A control cabinet needs a door on one side. Seen from outside, with the origin at the opening's lower left corner, the opening is 530 mm wide. It is 846 mm high as far as x = 210, then falls in a straight line to 638 mm at the right edge.

- **Hinge:** a vertical axis at x = 17, 14 mm behind the wall's outer face, with an 8 mm pin at top and bottom. The lower washer's top is 3 mm above the opening's lower edge; the upper hinge lug ends 0.4 mm below the upper edge, with a loose 1.6 mm washer under it.
- **Lock:** lever type, spindle at (470, 354) in a 22 mm body, with M4 screws 25 and 85 mm below the spindle.
- **Seal:** foam round the opening, its face 23.2 mm behind the wall's outer face, to be pressed 2 to 4 mm.

The door should lie flush. Expect knocks, dust and splashes. 400 a year.

A flush door that seals on foam 23 mm behind its face needs a deep edge. A folded tray gives that edge and stiffens the sheet at the same time, so I use 1.9 mm DC01, cut by laser and folded on the brake.

All five edges have flanges that end 26 mm behind the outer face. They press 2.8 mm into the foam. The outline follows the opening with a 3 mm gap, including the sloping edge.

The hinge needs no leaf. The top and bottom flanges each have an 8.5 mm hole on the hinge axis, which leaves 0.5 mm of play on the 8 mm pins. The lower flange rests on its washer; the upper one carries the loose washer, with 1 mm of play above it.

For the lock there is a 22.5 mm hole at the spindle and two 4.5 mm holes below it.

The five corners are closed against dust and splashes. Flanges that stop at the corners of the flat face leave gaps of 3.5 mm at the three square corners and of 2.4 and 1.4 mm at the ends of the slope, and these lead past the foam. So behind the bends each flange runs on until the inner edges meet, by 2.5 mm at a square corner and by 1.4 and 0.7 mm at the ends of the slope. The corners are then welded shut over the full 26 mm, with filler in the small openings between the bends, and ground flush before the door is painted.

CAD program (build123d, mm):

```python
"""Near door. The opening's lower left corner, seen from outside, is at x = 230, y = -275, z = 254; z points up, and y into the cabinet from the wall's outer face."""

import math
from collections import namedtuple
from build123d import *

WIDTH = 550
DECK_Z = 200
CAB_TOP = 1230
DESK_ANGLE = 33
SHEET = 1.9
BEND_R = 2.5
OPENING_Z = (254, 1100)
DOOR_X = (230, 760)
DOOR_KNEE = 440
DOOR_GAP, DOOR_DEPTH, HINGE_IN = 3, 26, 14
LOCK_AT = (700, 608)
PANEL_HOLE = 22.5                      # IEC 60947-5-1
FINE = {16: 1.5}        # fine thread: diameter and pitch
PITCH = {3: 0.5, 4: 0.7, 5: 0.8, 6: 1, 8: 1.25, 10: 1.5, 12: 1.75, **FINE}
TAP_DRILL = {3: 2.5, 4: 3.3, 5: 4.2, 6: 5, 8: 6.8, 10: 8.5, 12: 10.2, 16: 14.5}
CLEAR = {3: 3.4, 4: 4.5, 5: 5.5, 6: 6.6, 8: 9, 10: 11, 12: 13.5}
X, Y, Z = Vector(1, 0, 0), Vector(0, 1, 0), Vector(0, 0, 1)
Drilling = namedtuple("Drilling", "at along d depth kind through sink recess point beyond", defaults=("drill", True, 0, None, 140, 1.5))


def chamfered(points):
    """A polygon whose corners with a third number are broken by that much."""
    out = []
    for before, p, after in zip(points[-1:] + points[:-1], points, points[1:] + points[:1]):
        if len(p) == 2:
            out.append(p)
            continue
        for q in (before, after):
            f = p[2] / math.dist(p[:2], q[:2])
            out.append((p[0] + (q[0] - p[0]) * f, p[1] + (q[1] - p[1]) * f))
    return out


def polygon(points, plane=Plane.XY):
    return Face(Wire.make_polygon([plane.from_local_coords(p) for p in chamfered(list(points))]))


def half_section(points):
    """Radius and height, to be turned about z."""
    return polygon(points, Plane.XZ)


def drilled_depth(h):
    """To the end of the full diameter: a blind thread is drilled three pitches deeper."""
    return h.depth + (0 if h.through else {"tap": 3 * PITCH.get(h.d, 0), "ream": h.beyond, "drill": 0}[h.kind])


def cavities(holes):
    """What the drills take out."""
    out = []
    for h in holes:
        r = h.d / 2
        core = {"tap": TAP_DRILL.get(h.d, 0) / 2, "ream": r - 0.1, "drill": r}[h.kind]
        mouth = [(r, 0)]
        if h.sink:
            mouth = [(h.sink / 2, 0), (r, h.sink / 2 - r)]
        if h.recess:
            mouth = [(h.recess[0] / 2, 0), (h.recess[0] / 2, h.recess[1]), (r, h.recess[1])]
        floor = [(r, h.depth), (0, h.depth)]
        if not h.through:
            deep = drilled_depth(h)
            floor = [(r, h.depth), *([(core, h.depth), (core, deep)] if core < r else []), (0, deep + core / math.tan(math.radians(h.point / 2)))]
        out.append(Plane(h.at, z_dir=h.along) * Rot(0, 0, 37) * Solid.revolve(half_section([(0, -0.3), (mouth[0][0] + 0.3 * bool(h.sink), -0.3), *mouth[1:], *floor]), 360, Axis.Z))
    return out


PIN_D = 8
PIN_PLAY = 0.5
HINGE = Vector(DOOR_X[0] + DOOR_GAP + HINGE_IN, WIDTH / 2 - HINGE_IN, 0)


def side_plane(side):
    """The outer face of a side wall, with z into the cabinet; side is -1 for the near wall."""
    return Plane((0, side * WIDTH / 2, 0), x_dir=X, z_dir=-Y * side)


def on_side(points, side):
    return [(x, side * z) for x, z in points]


def fold_in(points, edges, by):
    """The outline with these edges moved in."""
    turn = math.copysign(1, sum(a[0] * b[1] - a[1] * b[0] for a, b in zip(points, points[1:] + points[:1])))
    lines = []
    for k, (a, b) in enumerate(zip(points, points[1:] + points[:1])):
        along = (Vector(b) - Vector(a)).normalized()
        lines.append((Vector(a) + Z.cross(along) * turn * by * (k in edges), along))
    meet = lambda p, u, q, v: p + u * ((q - p).cross(v).Z / u.cross(v).Z)
    return [tuple(meet(*before, *line))[:2] for before, line in zip(lines[-1:] + lines[:-1], lines)]


def shrunk(points, by):
    return fold_in(points, range(len(points)), by)


def door_opening():
    drop = (DOOR_X[1] - DOOR_KNEE) * math.tan(math.radians(DESK_ANGLE))
    return [(DOOR_X[0], OPENING_Z[0]), (DOOR_X[1], OPENING_Z[0]), (DOOR_X[1], OPENING_Z[1] - drop), (DOOR_KNEE, OPENING_Z[1]), (DOOR_X[0], OPENING_Z[1])]


def door_body(side, inset):
    """The folded door's outside, or with inset its inside, running on past the flanges' ends. The corners are drawn as welded and ground; z = 0 is the outer face."""
    with BuildPart() as body:
        extrude(polygon(shrunk(on_side(door_opening(), side), DOOR_GAP + inset), Plane.XY.offset(inset)), DOOR_DEPTH, dir=Z)
        fillet(body.edges().group_by(Axis.Z)[0], BEND_R + SHEET - inset)
    return body.part


def lock_holes():
    """x, z, diameter."""
    return [(*LOCK_AT, PANEL_HOLE), *((LOCK_AT[0], LOCK_AT[1] - drop, CLEAR[4]) for drop in (25, 85))]


side = -1

plane = side_plane(side)
outside, inside = [plane * door_body(side, inset) for inset in (0, SHEET)]
with BuildPart() as door:
    add(outside)
    add(inside, mode=Mode.SUBTRACT)
    add(cavities([Drilling(Vector(x, side * WIDTH / 2, z), plane.z_dir, d, SHEET) for x, z, d in lock_holes()]), mode=Mode.SUBTRACT)
    add(cavities([Drilling(Vector(HINGE.X, side * HINGE.Y, DECK_Z), Z, PIN_D + PIN_PLAY, CAB_TOP)]), mode=Mode.SUBTRACT)

result = door.part
```
